- Front end of a toy quadcopter's body. Carries a camera, two lit eyes and their lamp board, and gets knocked in handling and in falls.
- Datum: centre of the rotors; forward is -y, z up from the ground.
- Body rim: at y -28, leaning 3°, about 29.6 mm wide, from z 8.7 to 30.8.
- Body posts at (±7, -24.6): Ø3 with 1.1 pilots, facing down at z 24.8.
- Camera: block 6.5 mm square and 2.5 deep, lens barrel Ø5 x 3.2 ahead of it, with glass that stands 0.2 proud of the barrel, axis at z 13.3. Must sit within 1.5° of level, and not touch a flat surface that meets the nose.
- Eye lenses: axes (±6.9, z 19.8), Ø5, with a Ø6 flange 0.85 thick behind; tips at y -36.3.
- Lamp board: 19 x 6 x 0.8 mm, front face at y -31.3, one hole at z 20.3.
- All of these go in from behind.
- Yearly need: 100,000.

Everything enters from behind, so I draw this ABS moulding forward, with 1 mm walls. The body's curve continues to the tip, and a chin below the eyes houses the camera.

Four ribs hold the camera's block with 0.1 mm play. They bear over 4.5 mm of its sides, so it can tilt by 0.1 / 4.5, or 1.3°. Glue keeps it from sliding back. The barrel is 7.6 mm across at its tip and ends 0.3 mm ahead of the lens's glass, so a flat surface meets plastic first.

Each eye has a 5.2 mm bore with its seat 1 mm ahead of the lamp board. The board traps the lens flange, and one screw boss between the eyes holds the board. Outside, each eye lies in an oval socket 0.35 mm deep.

Two lugs, 3.8 mm wide and 1 mm thick, reach back under the body's posts. A flange 3.2 mm tall stiffens each one. Their screw holes run across the draw, so one slide forms both.

CAD program (FreeCAD, mm):

```python
"""Nose."""

import FreeCAD as App
import Part
from FreeCAD import Vector
import math

WALL = 1.0
DRAFT = 2
SEAM = 19.5  # height of the joint between the frame above, and the lower shell and the feet below
SLIP = 0.2  # play of a peg, boss or lens in its moulded hole
HULL = [
    (-17, 15.6, 8.5, 32.0, 3.1, 3.6),
    (-9, 14.9, 8.5, 32.4, 3.2, 5),
    (2, 13.2, 8.5, 32.4, 3.4, 6),
    (17, 14.5, 8.5, 31.9, 3.5, 6),
    (30, 12.9, 8.5, 30.5, 3.8, 6),
    (40, 12.9, 8.5, 29.0, 3.8, 6),
]
NOSE_TIP, NOSE_SECTION_FULLNESS = -36.3, (2.8, 2.3)
NOSE_FULLNESS = (3.3, 4.5, 2.6)  # of its sides, its underside and its top
NOSE_JOINT = -28
END_LEAN = 3
EYE_X = 6.9
EYE_Z = 19.8
EYE_D = 5
EYE_SOCKET, EYE_SOCKET_DEPTH = (8.2, 6.2), 0.35
CAMERA_Z, BARREL_D, BARREL_TIP = 13.3, 7.6, -39.3
CHIN_WIDTH, CHIN_HEIGHT, CHIN_ROUND, CHIN_FRONT = 13, 9.8, 4.2, -36.6
CAMERA_BLOCK, CAMERA_BLOCK_DEPTH, CAMERA_LENS_D, CAMERA_PLAY = 6.5, 2.5, 5, 0.1
NOSE_SCREW, NOSE_SEAT, NOSE_LUG_WIDTH, NOSE_LUG_FLANGE = (7, -24.6), 23.8, 3.8, 3.2
LIGHT_BOARD_Y = -31.3
LIGHT_SCREW_Z = 20.3
PILOT_D, CLEAR_D, BOSS_D, PILOT_DEPTH = 1.1, 1.7, 3.0, 3.7


def tan(degrees):
    return math.tan(math.radians(degrees))


def even(rows, count):
    """Rows at even steps, on curves that pass through the given ones and never overshoot them."""
    steps = [math.hypot(b[0] - a[0], max(abs(v - u) for u, v in zip(a[1:4], b[1:4]))) for a, b in zip(rows, rows[1:])]
    rates = [[(v - u) / h for u, v in zip(a, b)] for a, b, h in zip(rows, rows[1:], steps)]
    slopes = [rates[0], *([2 * p * q / (p + q) if p * q > 0 else 0 for p, q in zip(a, b)] for a, b in zip(rates, rates[1:])), rates[-1]]
    out = []
    for i in range(count):
        s, k = i * sum(steps) / (count - 1), 0
        while k < len(steps) - 1 and s > steps[k]:
            s, k = s - steps[k], k + 1
        t, h = s / steps[k], steps[k]
        out.append([(1 + 2 * t) * (1 - t) ** 2 * a + t * (1 - t) ** 2 * h * p + t * t * (3 - 2 * t) * b + t * t * (t - 1) * h * q for a, b, p, q in zip(rows[k], rows[k + 1], slopes[k], slopes[k + 1])])
    return out


def spline(points, start, end):
    """A cubic curve through 17 points at the parameters 0 to 16, with the given derivatives at its ends."""
    poles = [points[0], points[0] + start * (1 / 3), *points[1:-1], points[-1] - end * (1 / 3), points[-1]]
    # Each inner point is a weighted mean of three poles; the sweeps converge on the poles
    for _ in range(30):
        for k in range(2, 17):
            before, after = 3 if k == 2 else 2, 3 if k == 16 else 2
            poles[k] = (points[k - 1] * 12 - poles[k - 1] * before - poles[k + 1] * after) * (1 / (12 - before - after))
    curve = Part.BSplineCurve()
    curve.buildFromPolesMultsKnots(poles, [4] + [1] * 15 + [4], [float(k) for k in range(17)], False, 3)
    return curve


def hull_arch(y, half, rise, fullness, base):
    """Half of a hull section: an arch from +x to -x that leans in from its base by the draft."""
    lean = tan(DRAFT) * abs(rise)
    turns = [k * math.pi / 400 for k in range(401)]
    heights = [math.sin(t) ** (2 / fullness) if 0 < k < 400 else 0 for k, t in enumerate(turns)]
    fine = [Vector((half - lean * h) * math.copysign(abs(math.cos(t)) ** (2 / fullness), math.cos(t)), y, base + rise * h) for t, h in zip(turns, heights)]
    run = [0.0]
    for a, b in zip(fine, fine[1:]):
        run.append(run[-1] + (b - a).Length)
    points, i = [fine[0]], 0
    for k in range(1, 16):
        s = run[-1] * k / 16
        while run[i + 1] <= s:
            i += 1
        points.append(fine[i] + (fine[i + 1] - fine[i]) * ((s - run[i]) / (run[i + 1] - run[i])))
    points.append(fine[-1])
    ways = [Vector(-lean, 0, way * rise).normalize() * (run[-1] / 16) for way in (1, -1)]
    return spline(points, *ways)


def hull(inset=0.0):
    """The body, inset from its outer face."""
    rows = [(y, half - inset, bottom + inset, top - inset, *fullness) for y, half, bottom, top, *fullness in HULL]
    y, half, bottom, top, *fullness = rows[0]
    depth = y - NOSE_TIP - inset
    dome = []
    for t in (0.997, 0.985, 0.96, 0.92, 0.86, 0.78, 0.68, 0.55, 0.4, 0.2):
        wide, deep, high = [(1 - t**n) ** (1 / n) for n in NOSE_FULLNESS]
        section = [a + (b - a) * min(t / 0.68, 1) for a, b in zip(fullness, NOSE_SECTION_FULLNESS)]
        dome.append((y - depth * t, half * wide, SEAM + (bottom - SEAM) * deep, SEAM + (top - SEAM) * high, *section))
    sections = []
    for y, half, bottom, top, upper, lower in even(dome + rows, 34):
        over = hull_arch(y, half, top - SEAM, upper, SEAM)
        under = hull_arch(y, half, bottom - SEAM, lower, SEAM)
        under.reverse()
        sections.append(Part.Wire([over.toShape(), under.toShape()]))
    return Part.makeLoft(sections, True, False, False, 8)


def across(outline, half=40):
    """A side outline (y, z), drawn out across the craft."""
    points = [Vector(-half, y, z) for y, z in outline]
    return Part.Face(Part.makePolygon(points + points[:1])).extrude(Vector(2 * half, 0, 0))


def behind_nose(play=0.0):
    """All that lies behind the nose's rim, which leans back."""
    y, lean = NOSE_JOINT - play, 20 * tan(END_LEAN)
    return across([(y - lean, SEAM - 20), (50, SEAM - 20), (50, SEAM + 20), (y + lean, SEAM + 20)])


def post(diameter, start, end, draft=0.75):
    """A round boss on z that has the diameter at its free end, start, and grows by the draft toward its root, end."""
    height = abs(end - start)
    return Part.makeCone(diameter / 2, diameter / 2 + height * tan(draft), height, Vector(0, 0, start), Vector(0, 0, end - start))


def pilot_hole(mouth, way=1, depth=PILOT_DEPTH):
    """The cored hole for a self-tapping screw, from the height mouth upward (way 1) or downward."""
    return post(PILOT_D + 0.04 - 2 * depth * tan(0.65), mouth + way * depth, mouth - way * 0.2, 0.65)


def rib(outline, thickness, draft=0.75):
    """A rib in the xz plane between its first two points (x, z), its free edge, and the other two, its root."""
    sections = []
    for (x0, z), (x1, _) in (outline[:2], outline[2:]):
        t = thickness / 2 + abs(z - outline[0][1]) * tan(draft)
        sections.append(Part.makePolygon([Vector(x0, -t, z), Vector(x1, -t, z), Vector(x1, t, z), Vector(x0, t, z), Vector(x0, -t, z)]))
    return Part.makeLoft(sections, True, True)


def both_sides(x, y):
    return [(x, y), (-x, y)]


def rounded_rectangle(width, height, radius, y):
    """A rectangle with round corners across the craft at y, round the camera's axis."""
    arcs = []
    for k, (way_x, way_z) in enumerate(((1, 1), (-1, 1), (-1, -1), (1, -1))):
        centre = Vector(way_x * (width / 2 - radius), y, CAMERA_Z + way_z * (height / 2 - radius))
        turns = [math.radians(90 * k + a) for a in (0, 45, 90)]
        arcs.append([centre + Vector(radius * math.cos(a), 0, radius * math.sin(a)) for a in turns])
    edges = []
    for arc, following in zip(arcs, arcs[1:] + arcs[:1]):
        edges += [Part.Arc(*arc).toShape(), Part.LineSegment(arc[2], following[0]).toShape()]
    return Part.Wire(edges)


def chin(inset=0.0):
    """The camera's housing under the eyes. With inset, the room inside."""
    back, depth = NOSE_JOINT + 1 + inset, NOSE_JOINT + 1 - CHIN_FRONT
    sections = []
    for y, less in ((back, inset), (back - depth, inset + depth * tan(DRAFT))):
        sections.append(rounded_rectangle(CHIN_WIDTH + 0.6 - 2 * less, CHIN_HEIGHT + 0.6 - 2 * less, CHIN_ROUND + 0.3 - less, y))
    housing = Part.makeLoft(sections, True, True)
    if not inset:
        housing = housing.makeFillet(0.9, [e for e in housing.Edges if e.CenterOfMass.y < CHIN_FRONT + 0.01])
    return housing


def along_y(x, z, shape):
    """Lays a shape that was built on z along y, through (x, z)."""
    return shape.transformed(App.Placement(Vector(x, 0, z), App.Rotation(Vector(1, 0, 0), -90)).toMatrix())


def eye_oval(x, y, wider=0.0):
    """An oval round an eye, drawn out forward from y. Its seam is on the outboard side."""
    way = math.copysign(1, x)
    sections = []
    for at, more in ((y, wider), (NOSE_TIP - 1, wider + (y - NOSE_TIP + 1) * tan(1))):
        centre = Vector(x, at, EYE_Z)
        oval = Part.Ellipse(centre + Vector(way * (EYE_SOCKET[0] / 2 + more), 0, 0), centre + Vector(0, 0, way * (EYE_SOCKET[1] / 2 + more)), centre)
        sections.append(Part.Wire([oval.toShape()]))
    return Part.makeLoft(sections, True)


def camera_key(way, z):
    """A rib beside the camera's square block, with a lead-in, at the height z."""
    face, root = way * (CAMERA_BLOCK + CAMERA_PLAY) / 2, CHIN_FRONT + WALL
    knee, edge, wall = root + CAMERA_BLOCK_DEPTH - 0.7, root + CAMERA_BLOCK_DEPTH - 0.2, way * CHIN_WIDTH / 2
    outline = [(face, root - 0.3), (face, knee), (face + way * 0.4, edge), (wall, edge), (wall, root - 0.3)]
    points = [Vector(x, y, z - WALL / 2) for x, y in outline]
    return Part.Face(Part.makePolygon(points + points[:1])).extrude(Vector(0, 0, WALL))


def poles(count, pitch):
    return [(k - (count - 1) / 2) * pitch for k in range(count)]


flange = LIGHT_BOARD_Y - WALL
nose = hull(0)
# Each eye lies in a shallow oval socket
socket_floor = hull(EYE_SOCKET_DEPTH)
for x in (EYE_X, -EYE_X):
    nose = nose.cut(eye_oval(x, flange).cut(socket_floor))
nose = nose.fuse(chin())
nose = nose.cut(behind_nose(0.05))
nose = nose.cut(hull(WALL)).cut(chin(WALL))
# Camera barrel
barrel = post(BARREL_D, BARREL_TIP, CHIN_FRONT + 0.5, DRAFT)
barrel = barrel.makeFillet(0.5, [e for e in barrel.Edges if e.CenterOfMass.z < BARREL_TIP + 0.01])
nose = nose.fuse(along_y(0, CAMERA_Z, barrel))
# Seats of the eyes, boss for the light board, and two lugs that are screwed to the frame
inside = [eye_oval(x, flange, WALL / 2) for x in (EYE_X, -EYE_X)]
inside += [along_y(0, LIGHT_SCREW_Z, post(BOSS_D, LIGHT_BOARD_Y, NOSE_TIP))]
lug_end = NOSE_SCREW[1] + NOSE_LUG_WIDTH / 2
tongue = rib([(-NOSE_LUG_WIDTH / 2, lug_end), (NOSE_LUG_WIDTH / 2, lug_end), (-NOSE_LUG_WIDTH / 2 - 0.2, NOSE_TIP), (NOSE_LUG_WIDTH / 2 + 0.2, NOSE_TIP)], WALL - 0.04, 0.6)
inside += [along_y(x, NOSE_SEAT + WALL / 2, tongue) for x, _ in both_sides(*NOSE_SCREW)]
# A flange stiffens each lug, on the inboard side of its post
edge, tall = NOSE_SCREW[0] - NOSE_LUG_WIDTH / 2 - WALL / 2 + 0.1, NOSE_LUG_FLANGE
flange_rib = rib([(-WALL / 2, lug_end), (WALL / 2, lug_end), (-WALL / 2 - 0.14, NOSE_TIP), (WALL / 2 + 0.14, NOSE_TIP)], tall - 0.04, 0.6)
inside += [along_y(x, NOSE_SEAT + tall / 2, flange_rib) for x in (edge, -edge)]
nose = nose.fuse(inside[0].multiFuse(inside[1:]).common(hull(WALL / 2)))
# Four ribs hold the camera's block square, so that the horizon is level
housing = chin(WALL / 2)
for way in (1, -1):
    for z in poles(2, CAMERA_BLOCK - 3):
        nose = nose.fuse(camera_key(way, CAMERA_Z + z).common(housing))
for x, y in both_sides(*NOSE_SCREW):
    nose = nose.cut(Part.makeCylinder(CLEAR_D / 2, 3, Vector(x, y, NOSE_SEAT - 1)))
for x in (EYE_X, -EYE_X):
    nose = nose.cut(along_y(x, EYE_Z, post(EYE_D + SLIP, flange + 0.2, NOSE_TIP - 1)))
nose = nose.cut(along_y(0, CAMERA_Z, post(CAMERA_LENS_D + SLIP, CHIN_FRONT + WALL + 0.2, BARREL_TIP - 1)))
nose = nose.cut(along_y(0, LIGHT_SCREW_Z, pilot_hole(LIGHT_BOARD_Y, -1)))

result = nose.removeSplitter()
Part.show(result)
```
